- 120 a year, changed together with the rubber they carry.
- Job: holds a rubber gripping pad on a pipe gripper, so that a worn pad is changed with a hex key.
- Datum: the middle of the seat.
- Seat: a flat steel face, 50 wide on the jaws and 46 on the presser, with two M6 threads 30 either side of the middle. The threads are at least 9 deep.
- Pad: 90 × 46 × 10, bonded over the part's whole outer face, with 14 mm openings over the screws.
- Nothing may stand up into the pad's openings.
- Load: the pipe presses with up to 5.5 kN, along a line up to 28 from the middle. Up to 1.8 kN acts along the face.
- Damp and dusty workshop.

The rubber needs a stiff plate to be bonded to, and the screws need a place to sink. Flat S235 is enough, because the seat supports it everywhere. It is laser-cut, drilled, countersunk, tumbled and zinc-plated against damp.

- 90 × 46 matches the pad and overhangs neither seat.
- Two holes of 6.6, 60 apart, are countersunk at 90° to 13.4 for M6 heads, which end flush.
- Thickness 6: the countersink takes 3.4, so 2.6 mm of straight hole is left under the head. An M6 × 12 screw then reaches 6 mm into the 9 mm thread and doesn't bottom.

Countersunk heads also centre the plate on its threads, so it needs no other location.

The part in CadQuery (millimetres):

```python
"""Pad back."""

import cadquery as cq

CLEARANCE = {3: 3.4, 5: 5.5, 6: 6.6, 8: 9, 10: 11, 12: 13.5}
SUNK_HEAD = {6: (13.4, 4), 10: (22.4, 6), 12: (26.9, 8)}  # ISO 10642: head, key
PAD = (90, 46, 10)
PAD_BACK_T = 6
PAD_SCREWS = 60

back = (
    cq.Workplane("XY")
    .box(*PAD[:2], PAD_BACK_T, centered=(True, True, False))
    .faces(">Z")
    .workplane()
    .rarray(PAD_SCREWS, 1, 2, 1)
    .cskHole(CLEARANCE[6], SUNK_HEAD[6][0], 90)
)

result = back
```
